A rubber bearing seal needs a stiffener that keeps it flat and holds its rim out in a groove; the rubber is cured onto it. Take the shoulder on which the seal sits as zero, with outward positive. The rubber's outer face is at 1.6 to 1.7 mm, its free rim is 31.9 mm across, and its lip, which must stay free to flex, has a 20.2 mm bore. On the way in, the rim passes a 31 mm mouth, and its rubber must not be squeezed by more than 40% there. Inside the seal, a turning cage between 23.5 and 28 mm in diameter can float out to 0.6 mm. The mould's steel closes on this part's inner face. It works in grease and dust at -10 to 80 °C, and 100,000 are needed a year.

Only 1 mm lies between the floating cage and the seal's outer face, and most of that is wanted for rubber. A ring of 0.2 mm DC01 steel strip fits: its inner face is at 0.7 mm, 0.1 mm clear of the cage, and 0.7 to 0.8 mm is left for rubber over the flat.

A flat ring this thin would back the rim only at one height. Its edge is therefore turned down to 0.2 mm above the shoulder, with a 0.4 mm inside radius that suits drawing. The outside diameter of 29.2 mm leaves 1.35 mm of rubber in the rim, so the mouth squeezes it by 0.45 / 1.35 = 33%. The 23 mm hole leaves 1.4 mm a side for the lip.

The part is blanked, drawn and trimmed, and pierced last so that forming cannot distort the hole. Phosphating gives the rubber a surface to bond to.

CAD program (CadQuery, mm):

```python
"""Seal core. A flat ring whose edge is turned down to back the seal's rim.

Heights run outward from the middle of the bearing; the shoulder on which the seal sits is at z = 6.4.
"""

import cadquery as cq

CORE_T, CORE_Z, CORE_EDGE_Z = 0.2, 7.1, 6.6  # steel core, its bare inner face and its turned edge
CORE_ID, CORE_OD, CORE_BEND = 23, 29.2, 0.4

result = (
    cq.Workplane("XZ")
    .moveTo(CORE_ID / 2, CORE_Z)
    .lineTo(CORE_OD / 2 - CORE_T - CORE_BEND, CORE_Z)
    .tangentArcPoint((CORE_OD / 2 - CORE_T, CORE_Z - CORE_BEND), relative=False)
    .lineTo(CORE_OD / 2 - CORE_T, CORE_EDGE_Z)
    .lineTo(CORE_OD / 2, CORE_EDGE_Z)
    .lineTo(CORE_OD / 2, CORE_Z - CORE_BEND)
    .tangentArcPoint((CORE_OD / 2 - CORE_T - CORE_BEND, CORE_Z + CORE_T), relative=False)
    .lineTo(CORE_ID / 2, CORE_Z + CORE_T)
    .close()
    .revolve(360, (0, 0, 0), (0, 1, 0))
)
```
